- Forms the star point of a three-phase transformer: it joins three coil risers and feeds the customer's neutral cable.
- Datum: middle of the bar, on the centre limb's axis. All joints lie at one height.
- Risers: 40 mm wide palms at −350, 0 and +350 mm, each with an M12 bolt.
- Neutral cable: M12 lug at −88 mm, on the rear.
- Two insulating stand-offs with M10 threads carry it from the front, at −185 and +185 mm.
- The risers' front faces lie 5 mm behind the stand-offs' end faces.
- Current: up to 361 A continuously, 8.6 kA for 0.5 s in a fault.
- Heat-shrink tube covers it between the joints. Fitters handle its ends.
- Indoors, dry, 40 °C ambient.
- 300 a year.

All the joints lie in one line, so a straight bar is enough. The 5 mm between stand-offs and risers sets its thickness. With 40 mm of width, to match the risers' palms, it has 200 mm² and carries 361 A at 1.8 A/mm². Half a second at 8.6 kA, or 43 A/mm², warms it by 43² × 0.0243 × 0.5 / 3.45 = 6.5 K.

The length is 740 mm: 700 between the outer risers, plus 20 beyond each hole, so the palms there lie fully on copper.

Four holes of 13.5 mm take the M12 bolts of risers and cable. Two of 11 mm take the stand-offs' screws.

At 300 a year, bought copper bar, sawn and drilled, needs no tool of its own. The long edges have a 1 mm radius so that they don't cut the shrinking tube. The sawn ends are chamfered 0.4 mm for the fitters' hands. Tin keeps the bolted faces from oxidising.

The part in build123d (millimetres):

```python
"""Neutral bar."""

from build123d import *

PITCH = 350
LIMBS = (-PITCH, 0, PITCH)
EDGE_BREAK = 0.4  # on the sawn ends, which hands meet
CLEAR = {6: 6.6, 8: 9, 10: 11, 12: 13.5}  # clearance holes
BAR_W = 40
BAR_T = 5
BAR_EDGE_R = 1
BRACKET_X = 185
NEUTRAL_PAD_X = -88
NEUTRAL_L = 2 * PITCH + BAR_W

with BuildPart() as bar:
    with BuildSketch(Plane.YZ):
        RectangleRounded(BAR_T, BAR_W, BAR_EDGE_R)
    extrude(amount=NEUTRAL_L / 2, both=True)
    chamfer(bar.edges().filter_by(Plane.YZ), EDGE_BREAK)
    with BuildSketch(Plane.XZ):
        with Locations([(x, 0) for x in (*LIMBS, NEUTRAL_PAD_X)]):
            Circle(CLEAR[12] / 2)
        with GridLocations(2 * BRACKET_X, 0, 2, 1):
            Circle(CLEAR[10] / 2)
    extrude(amount=BAR_T / 2, both=True, mode=Mode.SUBTRACT)

result = bar.part
```
